Inside a robot's back, two circuit boards and a converter need an upright carrier that can be reached through a hatch. z is from the floor, y to the rear, x 0 in the middle.

- It stands on a deck, top at z 284.8, screwed from below with M3 at x ±55, y 83. A computer's edge lies at y 73 and a cable slot's guard at y 103.5. Posts leave 180 between them; the next deck is at z 520.
- Rear face at y 99: boards 110 x 84, middles at z 347 and 440, M3 holes 100 x 74.
- Front: converter, 280 g, flange 74 wide, M3 holes at x ±32, z 394.
- The hatch's four legs land on the rear at x ±65, z 320 and 476, with M4 screws.
- Cables must pass from front to back beside the boards.

A hand on the hatch puts 40 N on the upper legs; its rim then rests on the body shell. 30 a year.

One bent sheet makes foot and wall. The foot points forward and starts at y 74, just behind the computer's edge, so the wall stays clear of the cable slot. The wall is 168 mm wide, 6 mm clear of each post, and 208 mm high, which takes in the upper legs with metal to spare.

I use 3.04 mm 5052 aluminium. It bends well, and M3 threads cut straight into it get six turns, so boards and converter need no nuts. For the hatch's M4 screws, which are undone more often, there are holes for self-clinching nuts.

A 40 N push 191 mm above the deck is 7.6 N m, or about 30 MPa at the bend. The top would give some 3 to 4 mm if the shell didn't catch the hatch first.

For the cables, a slot 112 x 18 mm stands upright at each side, 6 mm outside the boards' edges. Both are laser cut with the outline, before the bend.

The part in CadQuery (millimetres):

```python
"""Board panel."""

import cadquery as cq

SIDES = (1, -1)  # the robot's left (+x), then its right
HATCH_Z = 398
PLATE = 4.76
SHEET = 3.04
CLINCH_HOLE = 5.4  # for M4 self-clinching nuts
CHASSIS_Z = 42
FLOOR = CHASSIS_Z + PLATE
POST_L = 235
DECK_Z = [FLOOR + POST_L + k * (POST_L + SHEET) for k in range(3)]  # undersides of the lower, waist and shoulder deck
PANEL_Y, PANEL_W, PANEL_H, PANEL_FOOT, PANEL_BOLTS = 96, 168, 208, 22, (110, 83)
BOARD_HOLES = (100, 74)
BOARDS_Z = (347, 440)
HATCH_SCREWS, CONVERTER_Z, CONVERTER_HOLES = (130, 156), 394, 64
PANEL_SLOT_X = 70
SLOTS = {"Lower": (112, 22), "Waist": (92, 28), "Shoulder": (46, 20), "Panel": (112, 18), "Screen": (70, 38), "Head": (86, 42)}  # each is lined with an edge guard


def folded(foot, low, back, top, thickness, bend=1.25):
    """The section of a bent sheet, a foot with an upright at its back; bend: the inner radius, in thicknesses."""
    inner, outer = bend * thickness, (bend + 1) * thickness
    return (
        cq.Workplane("YZ")
        .moveTo(foot, low)
        .lineTo(back - outer, low)
        .tangentArcPoint((back, low + outer), relative=False)
        .lineTo(back, top)
        .lineTo(back - thickness, top)
        .lineTo(back - thickness, low + outer)
        .tangentArcPoint((back - outer, low + thickness), relative=False)
        .lineTo(foot, low + thickness)
        .close()
    ) if inner > 0 else None


def grid_of(across, along, x=0.0, y=0.0):
    return [(x + i * across / 2, y + j * along / 2) for i in SIDES for j in SIDES]


low, back = DECK_Z[0] + SHEET, PANEL_Y + SHEET
foot_top = cq.Workplane("XY", origin=(0, 0, low + SHEET))
front = cq.Workplane("XZ", origin=(0, PANEL_Y, 0))

panel = (
    folded(PANEL_Y - PANEL_FOOT, low, back, low + PANEL_H, SHEET)
    .extrude(PANEL_W / 2, both=True)
    .copyWorkplane(foot_top)
    .pushPoints([(side * PANEL_BOLTS[0] / 2, PANEL_BOLTS[1]) for side in SIDES])
    .hole(3, 5)  # M3
    .copyWorkplane(front)
    .pushPoints(grid_of(*HATCH_SCREWS, 0, HATCH_Z))
    .hole(CLINCH_HOLE, 5)
    .copyWorkplane(front)
    .pushPoints([p for z in BOARDS_Z for p in grid_of(*BOARD_HOLES, 0, z)] + [(side * CONVERTER_HOLES / 2, CONVERTER_Z) for side in SIDES])
    .hole(3, 5)  # M3
    .copyWorkplane(front)
    .pushPoints([(side * PANEL_SLOT_X, HATCH_Z) for side in SIDES])
    .slot2D(*SLOTS["Panel"], 90)  # cables to converter and computer
    .cutBlind(-SHEET)
)

result = panel
```
